One-piece cover for a low warehouse robot, 150 a year, no steel moulds. Datum: robot's middle, on the floor, y forward, mm.

It lifts off over a 610 disc, underside at 412. Safety edges stand 360 out at the sides (from y = 80 forward), 485 ahead, 452 behind; stay inside. A skirt below ends at 137. Eight studs with rubber sleeves accept walls of 1.7 to 4: four of 12 at (±296, ±268), tops at 388; four of 8 at (±276, ±336), tops at 400.

Front: scanner view at height 190, 340 wide; 22 mm buttons at height 325, x = 0, ±50, ±215. Rear: lamps 226 wide below, 196 above, 35 high, at x = ±157, height 296. Flanks: panels at height 258, 166 × 94 right (y = −122), 110 × 94 left (y = −150); hatches 298 × 132 at y = 116, height 272, six M3 each; a ribbon safety edge, 19 high and 4 thick, glued on at height 150 from y = 80 back into the rear corner, with a 3 mm cable at y = −320, height 150.

No steel mould and one large piece point to vacuum forming. I use ABS, formed into a hollow tool. The outside then copies the tool, and the uneven wall shows only inside, where the sleeves take it up at the studs.

The shell is 700 × 880, from 140 to 400 high. Walls lean by 1 degree to leave the tool. Ends bulge on 1,500, and shoulders have a radius of 35, so the sheet is not drawn into sharp edges.

The roof's opening is 614, 2 mm clear round the disc. Over the lower studs the roof dips 12 mm in round dimples, so their screw heads lie sunk. Stud holes have 1 mm of play.

A router cuts the rest: a notch up to 206 for the scanner, lamp windows 0.8 larger all round than the lamps, panel windows slightly smaller than the panels, and hatch openings with 16 mm of lap for threaded inserts. These inserts are 4 long, which the flanks alone can't hold: stretched to about 2.2 times its area, even a 6 mm sheet averages only 2.7, or 1.3 too little. Before the insert holes are drilled, a round ABS pad, 14 across and 3 thick, is bonded on behind each. That makes 5.7 on an average wall, and still 4 where the wall is down to 1. The model shows the pads on a wall of 4, the thickest that the sleeves accept. The middle buttons need a flat seat, so the front is flattened 3 mm deep there. It is painted last.

The model, in CadQuery:

```python
"""Shell."""

import math
import cadquery as cq

WIDTH, LENGTH, END_R, CORNER_R = 700, 880, 1500, 80
SHELL_Z, SHELL_TOP, SHOULDER_R = 140, 400, 35
SHELL_DRAFT = 1  # to leave the forming tool
SHELL_WALL, SHELL_OPENING = 4, 614  # the shell lifts off over the disc
DIMPLE_X, DIMPLE_Y, DIMPLE_D, DIMPLE_FLOOR_D, DIMPLE_DEPTH = 296, 268, 60, 44, 12
DIMPLE_RIM_R, DIMPLE_FLOOR_R = 10, 10
PILLAR_X, PILLAR_Y = 276, 336  # the small screws on the shell's top
FLANK_EDGE_Z = 150
FLANK_LEAD_Y, FLANK_LEAD_HOLE = -320, 5  # for the safety ribbon's cable
LAMP_X, LAMP_Z = 157, 296
LENS_BOTTOM = 226
LENS_TOP = 196
LENS_H = 35
LENS_R = 5
LENS_GAP = 0.8
SCAN_W = 340
SCAN_TOP = 206
SCAN_R = 4
PANEL_DEPTH = 3  # a flat on the front end for the push buttons
BUTTON_Z, BUTTON_HOLE, STOP_X, BUTTON_XS = 325, 22.5, 215, (-50, 0, 50)  # 22 mm panel buttons
NICHE_H = 94
NICHE_YS = (-122, -150)
NICHE_LS = (166, 110)
HATCH = (298, 132)
HATCH_AT = (116, 272)
HATCH_LAP = 16
HATCH_INSERT = (4, 4)
HATCH_PAD = (14, 3)  # diameter and thickness: bonded on behind each insert, as the formed wall is thinner than drawn
POST_SPIGOT_D, PILLAR_SPIGOT_D, SPIGOT_PLAY = 12, 8, 1  # posts and pillars reach through the shell
TRAY_Z = 208
TRAY_T = 3
SIDES = (1, -1)  # right and left, or front and rear


def corners(x, y):
    return [(sx * x, sy * y) for sy in SIDES for sx in SIDES]


def on_side(way, x, y, z, lean=0):
    """Own z points to the right or the left, own y up."""
    return cq.Plane((way * x, y, z), (0, way, 0), (way, 0, math.tan(math.radians(lean))))


def on_flank(way, y, z, lean=SHELL_DRAFT):
    """On the shell's right or left."""
    return on_side(way, WIDTH / 2 - END_R + shell_radius(z), y, z, lean)


def shell_radius(z):
    return END_R - (z - SHELL_Z) * math.tan(math.radians(SHELL_DRAFT))


def on_end(way, x, z):
    """On the shell's curved front or rear: own z points out, own y up."""
    lean, radius = math.tan(math.radians(SHELL_DRAFT)), shell_radius(z)
    y = math.sqrt(radius**2 - x**2)
    return cq.Plane((x, way * (y + LENGTH / 2 - END_R), z), (-way * y, x, 0), (x, way * y, radius * lean))


NICHE_Z = TRAY_Z + TRAY_T + NICHE_H / 2
HATCH_HOLES = [(k * (HATCH[0] - HATCH_LAP) / 2, way * (HATCH[1] - HATCH_LAP) / 2) for way in SIDES for k in (-1, 0, 1)]


def plan(inset):
    """The body seen from above: straight sides, bulging ends, round corners."""
    x, end = WIDTH / 2 - inset, LENGTH / 2 - inset
    y = math.sqrt((END_R - inset) ** 2 - x**2) + LENGTH / 2 - END_R
    outline = (
        cq.Workplane("XY")
        .moveTo(x, -y)
        .lineTo(x, y)
        .threePointArc((0, end), (-x, y))
        .lineTo(-x, -y)
        .threePointArc((0, -end), (x, -y))
        .close()
    )
    return cq.Sketch().face(outline.val()).vertices().fillet(CORNER_R - inset)


PANEL = cq.Workplane(on_end(1, 0, BUTTON_Z)).workplane(offset=-PANEL_DEPTH).plane
LAMPS = [on_end(-1, way * LAMP_X, LAMP_Z) for way in SIDES]
LAMP_WINDOWS = [cq.Plane(place.origin, (1, 0, 0), PANEL.zDir * -1) for place in LAMPS]
STOP_BUTTONS = [on_end(1, way * STOP_X, BUTTON_Z) for way in SIDES]
HATCHES = [on_flank(way, *HATCH_AT) for way in SIDES]
FLANK_LEADS = [on_flank(way, FLANK_LEAD_Y, FLANK_EDGE_Z) for way in SIDES]
FLANK_WINDOWS = [[(on_flank(way, y, NICHE_Z, -SHELL_DRAFT), (length - 4, NICHE_H - 6, 8)), (on_flank(way, *HATCH_AT, -SHELL_DRAFT), (*[size - 2 * HATCH_LAP for size in HATCH], 8))]
                 for way, y, length in zip(SIDES, NICHE_YS, NICHE_LS)]  # each is cut square to the other flank


def shell_form(inset, below=0):
    """The solid body of the shell, inset from its outside, and run on below its rim."""
    floor_z = SHELL_TOP - DIMPLE_DEPTH - inset
    slope = (DIMPLE_D - DIMPLE_FLOOR_D) / 2 / DIMPLE_DEPTH
    floor_r = DIMPLE_FLOOR_D / 2 + inset * (math.hypot(1, slope) - slope)

    def on_rim(edge):
        centre = edge.Center()
        away = math.hypot(abs(centre.x) - DIMPLE_X, abs(centre.y) - DIMPLE_Y)
        return away < DIMPLE_D / 2 + 10 and edge.BoundingBox().zmin > floor_z + 1

    form = (
        cq.Workplane("XY", origin=(0, 0, SHELL_Z - below))
        .placeSketch(plan(inset - below * math.tan(math.radians(SHELL_DRAFT))))
        .extrude(SHELL_TOP - inset - SHELL_Z + below, taper=SHELL_DRAFT)
        .faces(">Z")
        .edges()
        .fillet(SHOULDER_R - inset)
    )
    for x, y in corners(DIMPLE_X, DIMPLE_Y):
        dimple = cq.Solid.makeCone(floor_r, floor_r + 2 * DIMPLE_DEPTH * slope, 2 * DIMPLE_DEPTH, cq.Vector(x, y, floor_z))
        form = form.cut(cq.Workplane(obj=dimple))
    form = form.edges().filter(on_rim).fillet(DIMPLE_RIM_R - inset)
    form = form.edges("%CIRCLE").filter(lambda e: abs(e.Center().z - floor_z) < 0.01).fillet(DIMPLE_FLOOR_R + inset)
    beyond_panel = cq.Workplane(PANEL).workplane(offset=-inset).rect(2 * WIDTH, 2 * WIDTH).extrude(LENGTH)
    return form.cut(beyond_panel)


shell = shell_form(0).cut(shell_form(SHELL_WALL, below=5))

top = cq.Plane((0, 0, SHELL_TOP), (1, 0, 0), (0, 0, 1))
shell = shell.cut(cq.Workplane(top).circle(SHELL_OPENING / 2).extrude(-2 * SHELL_WALL))
shell = shell.cut(
    cq.Workplane(top)
    .pushPoints(corners(DIMPLE_X, DIMPLE_Y))
    .circle((POST_SPIGOT_D + SPIGOT_PLAY) / 2)
    .extrude(-2 * DIMPLE_DEPTH)
)
shell = shell.cut(
    cq.Workplane(top)
    .pushPoints(corners(PILLAR_X, PILLAR_Y))
    .circle((PILLAR_SPIGOT_D + SPIGOT_PLAY) / 2)
    .extrude(-2 * SHELL_WALL)
)

for place in LAMP_WINDOWS:
    shell = shell.cut(
        cq.Workplane(place)
        .polyline([(-LENS_BOTTOM / 2, -LENS_H / 2), (LENS_BOTTOM / 2, -LENS_H / 2), (LENS_TOP / 2, LENS_H / 2), (-LENS_TOP / 2, LENS_H / 2)])
        .close()
        .offset2D(-LENS_R)
        .offset2D(LENS_R + LENS_GAP)
        .extrude(30, both=True)
    )

# the scanner's notch
shell = shell.cut(
    cq.Workplane("XY")
    .box(SCAN_W, 2 * 60, 2 * (SCAN_TOP - SHELL_Z))
    .edges("|Y")
    .fillet(SCAN_R)
    .translate((0, LENGTH / 2, SHELL_Z))
)

for place in STOP_BUTTONS:
    shell = shell.cut(cq.Workplane(place).circle(BUTTON_HOLE / 2).extrude(2 * SHELL_WALL, both=True))
shell = shell.cut(
    cq.Workplane(PANEL)
    .pushPoints([(-x, 0) for x in BUTTON_XS])
    .circle(BUTTON_HOLE / 2)
    .extrude(2 * SHELL_WALL, both=True)
)

for place, (length, height, radius) in sum(FLANK_WINDOWS, []):
    window = cq.Sketch().rect(length, height).vertices().fillet(radius)
    shell = shell.cut(cq.Workplane(place).placeSketch(window).extrude(3 * SHELL_WALL, both=True))

for place in HATCHES:
    # the pads, rooted in the wall
    shell = shell.union(
        cq.Workplane(place)
        .workplane(offset=-SHELL_WALL / 2)
        .pushPoints(HATCH_HOLES)
        .circle(HATCH_PAD[0] / 2)
        .extrude(-(SHELL_WALL / 2 + HATCH_PAD[1]))
    )
    shell = shell.cut(
        cq.Workplane(place)
        .pushPoints(HATCH_HOLES)
        .circle(HATCH_INSERT[0] / 2)
        .extrude(2 * SHELL_WALL, both=True)
    )

for place in FLANK_LEADS:
    shell = shell.cut(cq.Workplane(place).circle(FLANK_LEAD_HOLE / 2).extrude(2 * SHELL_WALL, both=True))

result = shell
```
